The moving stem of a spring-closed hot water faucet. Distances run forward from the flat tip of its silicone seat cup, with the faucet shut but the tip taken as unsqueezed: the seat lies at 0.5 mm and presses the silicone back by that much.

- Cup: snaps onto the stem; its cavity is 5.5 mm in bore from 2 to 10.5 mm, then 4 mm to its rear face at 14.5 mm. The stem backs that face.
- Body bore: 13 mm.
- Bonnet: inner face at 28.0 mm, outer at 30.5 mm, with a 5 mm hole.
- Spring: 11 mm outside, 8.4 mm inside, 12.3 mm long when shut, bearing on the bonnet. It pushes with 32 N shut, 49 N open.
- Lever: pulls on a 2.5 mm cross pin at 35 mm. It swings 30° about the pin, and its pocket for the stem's end closes 3.3 mm in front of the pin's axis.
- Travel: 2.4 mm, with a firm stop.
- Hot drinking water near the cup.
- Volume: 3,000 a year.

Every feature is round about one axis except the pin hole, so the stem is turned from stainless 304 bar in one set-up and then cross drilled.

From the cup forward, a 5.5 mm knob and 4 mm neck fill the cup's cavity. A 12.9 mm collar, 1.2 mm thick, backs the cup and takes the spring at 15.7 mm. It also guides the stem in the 13 mm bore, while the 4.9 mm front end runs in the bonnet's 5 mm hole. With two guides well apart, the lever's sideways pull cannot tilt the cup much.

Between them a 7.5 mm shank centres the spring and ends in a shoulder at 25.6 mm. The shoulder meets the bonnet after 2.4 mm, so the stop is metal to metal and the spring is never closed solid.

The pin hole is the weakest section: about 7 mm² of steel remains beside it, and 49 N gives 7 MPa. The front end stands 2.8 mm past the pin's axis and is chamfered by 1 mm, to enter the bonnet and to clear the lever's pocket. As the lever swings, the end's edge reaches 3.15 mm toward the pocket's 3.3 mm; left square, it would reach 3.65 mm at 30° and jam the lever.

CAD program (OpenSCAD, mm):

```openscad
// Stem.

$fn = 96;

PIN_D = 2.5;
BARREL_L = 33;
BONNET_L = 14;
LEVER_BACK = 3.5;
LEVER_HEEL = 7.8;
LEVER_SWING = 30;
LEVER_PLAY = 1;  // off the bonnet, so that the spring follows the cup as it wears
SEAT_Z = 17;
BONNET_DEPTH = 11.5;
STEM_D = 4.9;
CUP_L = 14.5;
CUP_SQUEEZE = 0.5;
NECK_D = 4;
KNOB_D = 5.5;
KNOB_Z = [2, 10.5];
COLLAR_D = 12.9;
COLLAR_L = 1.2;
GUIDE_D = 7.5;
CUP_Z = SEAT_Z - CUP_SQUEEZE;
FACE_Z = BARREL_L + BONNET_L;
SPRING_Z = CUP_Z + CUP_L + COLLAR_L;
PIN_Z = FACE_Z + LEVER_PLAY + LEVER_BACK;
SPRING_L = BARREL_L + BONNET_DEPTH - SPRING_Z;
STEM_LIFT = LEVER_BACK * (cos(LEVER_SWING) - 1) + LEVER_HEEL * sin(LEVER_SWING) - LEVER_PLAY;
GUIDE_END = CUP_L + COLLAR_L + SPRING_L - STEM_LIFT;  // the stem's shoulder stops on the bonnet
STEM = [
    [KNOB_D / 2 - 0.5, KNOB_Z[0]],
    [KNOB_D / 2, KNOB_Z[0] + 0.5],
    [KNOB_D / 2, KNOB_Z[1]],
    [NECK_D / 2, KNOB_Z[1]],
    [NECK_D / 2, CUP_L],
    [COLLAR_D / 2, CUP_L],
    [COLLAR_D / 2, CUP_L + COLLAR_L],
    [GUIDE_D / 2, CUP_L + COLLAR_L],
    [GUIDE_D / 2, GUIDE_END],
    [STEM_D / 2, GUIDE_END],
    [STEM_D / 2, PIN_Z - CUP_Z + 1.8],
    [STEM_D / 2 - 1, PIN_Z - CUP_Z + 2.8]
];

// Revolves a half section that is closed along the z axis.
module turned(points) {
    rotate_extrude()
        polygon(concat([[0, points[0][1]]], points, [[0, points[len(points) - 1][1]]]));
}

module pin_hole() {
    translate([0, 0, PIN_Z - CUP_Z])
        rotate([0, 90, 0])
            cylinder(d = PIN_D, h = 6, center = true);
}

difference() {
    turned(STEM);
    pin_hole();
}
```
